Background: a small clock with a silvered oval dial sits in the front of a table ornament and is read at arm's length. This part shows the hours. Heights count from the dial's face.

- It sits on a plain round pipe of 1.52 mm diameter that ends 0.45 mm above the dial, and must turn with it. It has to come off again for service.
- The minute hand turns above it, with its underside at 0.6 mm. It is 8.7 mm long and has a spade 1.2 mm wide.
- The dial has a 2.2 mm hole round the pipe, which should not show.
- The minute marks begin 6.65 mm from the axis and should stay uncovered.
- It must not be mistaken for the minute hand.
- It turns once in twelve hours, behind glass.
- Yearly need: 120.

Between dial and minute hand there is 0.6 mm. A flat hand of 0.3 mm, level with the pipe's end, leaves 0.15 mm free on each side.

Spring steel suits such a thin part: it stays flat, and the ring round the eye grips the pipe. The laser cuts the outline. The eye is then reamed to 1.5 mm, 0.02 mm under the pipe, because the friction depends on that size. The ring is 0.45 mm wide, which makes it 2.4 mm across and covers the dial's hole.

At 6.5 mm long, the hand stops 0.15 mm short of the minute marks. It is 2.2 mm shorter than the minute hand, and that marks it as the hour hand. Its spade, about 4 mm from the axis, is 1.5 mm wide, 0.3 mm more than the other's, and the tip narrows to 0.2 mm. A dark finish stands out against the silver.

CAD program (CadQuery, mm):

```python
"""Hour hand. It points along +y from its axis; z = 0 is its underside, 0.15 mm above the dial's face."""

import cadquery as cq

HOUR_HAND = 6.5
HAND_T = 0.3
HOUR_PIPE = 1.5
length = HOUR_HAND
spade = 0.75

neck = 0.62 * length
flank = [(0.3, 0), (0.2, neck - 1.1), (spade, neck), (0.18, neck + 1.2), (0.1, length)]
pointer = (
    cq.Workplane("XY")
    .polyline([*flank, *[(-x, y) for x, y in flank[::-1]]])
    .close()
    .extrude(HAND_T)
    .union(cq.Workplane("XY").circle(HOUR_PIPE / 2 + 0.45).extrude(HAND_T))
    .faces(">Z")
    .workplane(origin=(0, 0, 0))
    .hole(HOUR_PIPE)
)

result = pointer
```
